- Passes a lever's force to a thin sleeve that locks a pipette tip. Heights are from the lever's nose axis, on the sleeve's centre line.
- Sleeve: stainless tube, 7 mm outside and 6.2 mm inside, its upper end 4 mm below the datum. A fixed 6 mm tube runs through it.
- Lever: two round noses, 6 mm in diameter, one each side of the centre line. Their inner faces are 6.2 mm apart, their outer faces 8.6 mm.
- The noses push down with 66 N in all and lift the sleeve again by up to 1.6 mm.
- Free height: 5.9 mm above the datum and 8.2 mm below.
- The next channel is 9 mm away.
- 240 a year.

With channels 9 mm apart, I make the collar 8.6 mm across, level with the lever's outer faces. It is a turned bush, 12.5 mm long, with a 6.2 mm bore round the fixed tube. A 7.05 mm counterbore, 3.5 mm deep, takes the sleeve, which is bonded in and butts on a shoulder. The 66 N therefore goes into the sleeve's end and does not shear the bond.

Two slots milled across the sides take the noses. They are 6.05 mm high, so a 6 mm nose has only 0.05 mm of lost motion. Cutting them to 2 mm from the centre clears the lever's inner faces and leaves two strips of wall, each 4 mm wide. The strips only lift the sleeve; the locking force goes straight down from the slots' lower faces. Aluminium is strong enough and quick to machine.

The model, in CadQuery:

```python
"""Squeeze collar. The lever's nose axis, the brief's datum, lies at z = 82.5."""

import cadquery as cq

BODY_T = 8.6
SQUEEZE_TUBE = (7, 6.2)
SQUEEZE_H = (12.5, 78.5)
SQUEEZE_COLLAR_H = (75, 87.5)
BOND = 0.05  # play of the bonded seats
LEVER_H = 82.5
FORK_NOSE = 6
COLLAR_NECK = 4


def make_squeeze_collar(slotted=True):
    low, top = SQUEEZE_COLLAR_H
    piece = (
        cq.Workplane("XY", origin=(0, 0, low))
        .circle(BODY_T / 2)
        .extrude(top - low)
        .faces("<Z or >Z")
        .edges()
        .chamfer(0.2)
    )
    bore = cq.Workplane("XY", origin=(0, 0, low)).circle(SQUEEZE_TUBE[1] / 2).extrude(top - low)
    seat = (
        cq.Workplane("XY", origin=(0, 0, low))
        .circle((SQUEEZE_TUBE[0] + BOND) / 2)
        .extrude(SQUEEZE_H[1] - low)
    )
    piece = piece.cut(bore).cut(seat)
    for side in (-1, 1) if slotted else ():
        piece = piece.cut(collar_slot(side))
    return piece


def collar_slot(side):
    return (
        cq.Workplane("XZ", origin=(0, side * COLLAR_NECK / 2, LEVER_H))
        .rect(2 * BODY_T, FORK_NOSE + 0.05)
        .extrude(-side * BODY_T)
    )


result = make_squeeze_collar()
```
